- Flat wall in a litter drum, between a pocket for clumps and the waste bin; clumps of up to 70 mm must pass.
- Datum: its mid-plane; x from the middle, y outward from the drum's axis.
- End panels at x = ±200: grooves for a 2.5 mm wall, between ribs that stand 6 mm inward from the panel's face, to x = ±194. At y = 130 each has an eye, 6.6 x 2.9 mm at its narrowest, ending 8.5 mm behind the panel's face.
- Guide plate under its foot, at y = 93.5. A rib on that plate backs the foot from the pocket's side, up to y = 101.
- Hood, 2.5 mm thick, reaches it from the pocket's side; outer face at y = 199.7. Litter must not slip over that edge.
- Bin behind: window x = ±147, y = 112.5 to 199. A self-adhesive foam gasket, 6 mm wide round that window, sticks to this part.
- Load: full bin, 33 N, through the gasket.
- Damp, urine, hosing. Yearly need 40,000.

The gasket decides the material: adhesive foam holds on ABS, while PP would need a treatment first. The wall is 2.5 mm thick and moulded, with its ribs all on the pocket's side. The bin pushes it toward the pocket, where the guide plate's rib backs its foot and the hood's edge its top; the narrow bars below and above the window would bend too far on their own.

The window is 290 x 83.5 mm. It is slightly smaller than the bin's, so clumps do not meet the bin's edge. Above it the plate rises to y = 207.5, to back the gasket, whose outer edge lies at 205.

The pocket is wider than the window. Three ribs on each side slope at about 29° toward the opening and steer clumps inward. A lip reaches 10 mm over the hood's edge with 0.2 mm of play and keeps litter from slipping past.

Each end has a split tab that snaps behind the panel's eye. Its prongs are 2 mm thick, bend 0.7 mm over 9.6 mm and see 1.5 x 2 x 0.7 / 9.6² = 2.3% strain, once, at assembly.

The part in CadQuery (millimetres):

```python
"""Inlet frame. Its mid-plane is z = 0, and y runs outward from the drum's axis; the funnel ribs stand toward the pocket, on +z."""

import math
import cadquery as cq

DRAFT = 0.7
COVE, THIN_COVE, RIB_COVE = 1.5, 1.2, 0.8  # inside corners: between full walls, between thinner ones, and at the roots of ribs
PLATE, PLATE_PLAY = 2.5, 0.8  # the walls between the end panels, and their end play
SLOT_PLAY = 0.2
SLOT_DEEP = 6
TAB_Z, TAB, TAB_GAP, TAB_BARB = 130, 2, 2.4, 0.8  # split tabs that snap the walls to the end panels
PANEL_X = 200
PANEL_RIB = 6
PAN_R = 208
GUIDE = ((80, -59), (62, 32), (20, 117))  # three points on the guide plate's arc, rearward and up from the drum's axis, with the drum at rest
RETURN_LIP, RETURN_LIP_T = 10, 2.1  # the lip over the hood's edge: its reach and its thickness
BIN_FACES = 129
BIN_X = 165
GASKET_GAP = 2
BIN_WEDGE, FRONT_Y = 4, -56.5  # the bin's front wall
INLET_WINDOW, INLET_TOP = (145, 113.5, 197), 207.5  # the inlet frame
FUNNEL_Z, FUNNEL = (140, 156, 172), 30  # ribs that steer the clumps into the window
SLOPE = math.tan(math.radians(DRAFT))


def rib(x, y, root, tip, thick):
    """A drafted rib along x between the given ends, thick at its root."""
    length, lean = x[1] - x[0], abs(tip - root) * SLOPE
    return (
        cq.Workplane("XY", origin=((x[0] + x[1]) / 2, y, root))
        .rect(length, thick)
        .workplane(offset=tip - root)
        .rect(length - 2 * lean, thick - 2 * lean)
        .loft(ruled=True)
    )


def turned(point, degrees):
    radius, angle = math.hypot(*point), math.atan2(point[1], point[0]) + math.radians(degrees)
    return radius * math.cos(angle), radius * math.sin(angle)


INLET_FACES, INLET_Y = BIN_FACES + BIN_WEDGE, FRONT_Y - GASKET_GAP - PLATE / 2
GUIDE_ARC = cq.Edge.makeThreePointArc(*[cq.Vector(*p) for p in GUIDE])
GUIDE_CENTRE, GUIDE_BACK = GUIDE_ARC.arcCenter().toTuple()[:2], GUIDE_ARC.radius() + PLATE / 2
PLATE_X, RIB_X = PANEL_X - PLATE_PLAY, PANEL_X - SLOT_DEEP - PLATE_PLAY - 0.5


def guide_top(y, clear=0, faces=BIN_FACES):
    """How high the guide plate's back stands in the bin's frame, or the inlet's."""
    centre = turned(GUIDE_CENTRE, 180 - faces)
    return centre[1] + math.sqrt((GUIDE_BACK + clear) ** 2 - (y - centre[0]) ** 2)


def wall_span(y, faces):
    """A flat wall from the guide plate out past the hood's edge: the heights of its foot, its lip and its top."""
    lip = math.sqrt(PAN_R ** 2 - (abs(y) + PLATE + SLOT_PLAY) ** 2) + (PLATE + RETURN_LIP_T) / 2 + SLOT_PLAY
    return guide_top(y, PLATE / 2 + SLOT_PLAY, faces), lip, lip + RETURN_LIP_T / 2


foot, lip, top = wall_span(INLET_Y, INLET_FACES)
TAB_X, TAB_HALF = PANEL_X + PLATE + PANEL_RIB, TAB + TAB_GAP / 2

# the wall, with round edges at its foot and top
frame = (
    cq.Workplane("YZ")
    .center((foot + top) / 2, 0)
    .slot2D(top - foot + PLATE, PLATE)
    .extrude(PLATE_X, both=True)
)
for x, high in ((BIN_X, INLET_TOP), (RIB_X + 0.3, top + COVE)):
    frame = frame.union(
        cq.Workplane("XY", origin=(0, lip, 0)).box(2 * x, high - lip, PLATE, centered=(True, False, True))
    )

# a split snap tab on each end
catch, inner = TAB_X + 0.3, TAB_GAP / 2
prong = [(PLATE_X, inner), (catch + 4, inner), (catch + 4, TAB_HALF - 0.8), (catch + 0.6, TAB_HALF + TAB_BARB), (catch, TAB_HALF + TAB_BARB),
         (catch, TAB_HALF), (PLATE_X, TAB_HALF)]
for a in (-1, 1):
    for b in (-1, 1):
        frame = frame.union(
            cq.Workplane("XY")
            .polyline([(a * x, TAB_Z + b * y) for x, y in prong])
            .close()
            .extrude(PLATE / 2, both=True)
        )

# the lip over the hood's edge, with a fillet along both sides of its root
frame = (
    frame.union(rib((-RIB_X, RIB_X), lip, 0, PLATE / 2 + RETURN_LIP, RETURN_LIP_T))
    .edges(cq.selectors.BoxSelector((-1, lip - 2, PLATE / 2 - 0.1), (1, lip + 2, PLATE / 2 + 0.1)))
    .fillet(THIN_COVE)
)

# the window
edge, low, high = INLET_WINDOW
frame = frame.cut(
    cq.Workplane("XY", origin=(0, (low + high) / 2, 0))
    .box(2 * edge, high - low, 2 * PLATE)
    .edges("|Z")
    .fillet(5)
)

# the funnel ribs, each with a fillet round its root and a sloping top
root = PLATE / 2
for y in FUNNEL_Z:
    ground = cq.Workplane("XY", origin=((edge + PANEL_X) / 2, y, root - 1)).box(
        PANEL_X - edge + 10, 20, 1, centered=(True, True, False)
    )
    slope = (
        cq.Workplane("XZ", origin=(0, y, 0))
        .polyline([(edge, root), (PANEL_X, FUNNEL + 2), (edge, FUNNEL + 2)])
        .close()
        .extrude(2, both=True)
    )
    fin = (
        ground.union(rib((edge + 2, RIB_X - RIB_COVE), y, root, FUNNEL + 2, 2))
        .edges(cq.selectors.BoxSelector((edge, y - 2, root - 0.1), (RIB_X, y + 2, root + 0.1), boundingbox=True))
        .fillet(RIB_COVE)
        .cut(ground)
        .cut(slope)
    )
    frame = frame.union(fin).union(fin.mirror("YZ"))

result = frame
```
